A spray head breaks liquid into drops by flinging it off two spinning discs, one above the other. Both are to be the same piece.

The motor's shaft is 6 mm thick with one flat, 2.5 mm from its axis. The flatted length is 13.7 mm, below a 10 mm shoulder. An M3 screw with a 9 mm washer clamps both discs from underneath. Liquid arrives from above through a 4 mm duct, 11 mm from the axis, and has to reach both discs.

Speed goes up to 14,000 rpm, and torque is about 0.05 N m. The liquids are pesticides and liquid fertiliser. Users clean and replace the discs in the field. Two heads per aircraft make 120,000 discs a year.

Two equal discs on a 13.7 mm shaft suggest a hub 7 mm high: the stack is then 14 mm, and the screw clamps plastic before it meets the shaft's end.

I mould the disc in PA6-GF30, 72 mm across and 2 mm thick. At 14,000 rpm the rim runs at 53 m/s. The hoop stress of a free rim would be 1,360 × 53² = 3.8 MPa, so strength is no concern. The D-shaped bore has 0.05 mm of play and takes the torque without a key.

Four 5 mm holes at 11 mm radius pass under the duct and are open to roughly a quarter of the stream, but at full speed hardly any of it falls straight through. A torque of 0.05 N m brings no more than 0.05 / (1,466 × 0.036²) = 0.026 kg/s up to the rim's speed, which is about 2.1 m/s in the duct for a liquid like water. The holes run at 16 m/s, so each is open to the stream for 0.3 ms; in that time the liquid sinks 0.65 mm into a plate 2 mm thick, and then the hole's wall strikes it. How much still reaches the lower disc is unknown, so the mould must wait until a spray test shows that both discs are fed. The lower disc has the same holes, so some liquid may drip through both; a spray test must show how much. Thirty teeth, 1.8 mm wide, stand near the rim and split the film as it leaves. All features draw straight up.

The model, in build123d:

```python
"""Atomizer disc."""

from math import radians, sin, tan
from build123d import *

DRAFT = 1.0
ATOMIZER_D = 72
ATOMIZER_PITCH = 7
HERE = Location()
ALONG_X = Plane.YZ.location
X = Vector(1, 0, 0)
Z = Vector(0, 0, 1)
CUT = Mode.SUBTRACT
ASIDE = Mode.PRIVATE


def corners(points, r=0):
    """Start, middle and end of the arc that rounds each corner (x, y) or (x, y, radius)."""
    spots, arcs = [Vector(p[0], p[1]) for p in points], []
    for k, p in enumerate(spots):
        a, b = (spots[k - 1] - p).normalized(), (spots[(k + 1) % len(spots)] - p).normalized()
        radius, half = points[k][2] if len(points[k]) > 2 else r, radians(a.get_angle(b)) / 2
        run = radius / tan(half)
        arcs.append((p + a * run, p + (a + b).normalized() * (radius / sin(half) - radius), p + b * run) if radius else (p, p, p))
    return arcs


def outline(points, r=0):
    """A sketch through corner points, each rounded."""
    area = sum(p[0] * q[1] - p[1] * q[0] for p, q in zip(points, [*points[1:], points[0]]))
    arcs, edges = corners(points if area > 0 else points[::-1], r), []
    for arc, following in zip(arcs, [*arcs[1:], arcs[0]]):
        if arc[0] != arc[2]:
            edges.append(Edge.make_three_point_arc(*arc))
        if arc[2] != following[0]:
            edges.append(Edge.make_line(arc[2], following[0]))
    return Face(Wire(edges))


def oblong(x0, x1, y0, y1, r=0):
    return outline([(x0, y0), (x1, y0), (x1, y1), (x0, y1)], r)


def centred(length, width, r=0):
    return oblong(-length / 2, length / 2, -width / 2, width / 2, r)


def feature(solid, on, mode):
    solid = on * solid
    if mode != ASIDE:
        add(solid, mode=mode)
    return solid


def pad(sketch, z0, z1, draft=0, on=HERE, mode=Mode.ADD):
    """Extrudes a sketch from z0 to z1, narrowing by the draft."""
    rise = (0, 0, abs(z1 - z0))
    solid = Solid.extrude_taper(sketch, rise, draft) if draft else Solid.extrude(sketch, rise)
    return feature(solid if z1 > z0 else solid.mirror(Plane.XY), on * Pos(0, 0, z0), mode)


def boss(centre, d, z0, z1, draft=0, on=HERE, mode=Mode.ADD):
    """A round boss, d across at z0, narrowing by the draft toward z1."""
    h, plane = abs(z1 - z0), Plane((*centre, z0), x_dir=X, z_dir=Z * (z1 - z0))
    solid = Solid.make_cone(d / 2, d / 2 - h * tan(radians(draft)), h, plane) if draft else Solid.make_cylinder(d / 2, h, plane)
    return feature(solid, on, mode)


def turned(profile, on=HERE, mode=Mode.ADD):
    """Revolves a profile of (radius, z) about z."""
    return feature(Solid.revolve(Plane.XZ * outline(profile), 360, Axis.Z), on, mode)


def beyond(on, mode=CUT):
    """All that lies above a plane."""
    return pad(centred(2400, 2400), 0, 1200, on=on, mode=mode)


def flatted(d, flat, z0, z1, mode=Mode.ADD):
    """A shaft or bore with one flat."""
    return feature(boss((0, 0), d, z0, z1, mode=ASIDE) - beyond(Pos(flat, 0, 0) * ALONG_X, ASIDE), HERE, mode)


r = ATOMIZER_D / 2
with BuildPart() as disc:
    turned([(0, 0), (r, 0), (r - 0.1, 2), (5.6, 2, 0.6), (5.4, ATOMIZER_PITCH), (0, ATOMIZER_PITCH)])
    with PolarLocations(0, 30):
        pad(oblong(r - 6, r - 1, -0.9, 0.9), 2, 4.8, 3)
    with PolarLocations(0, 4):
        boss((11, 0), 5, 3, -1, DRAFT, mode=CUT)
    flatted(6.05, 2.53, -1, 10, CUT)

result = disc.part
```
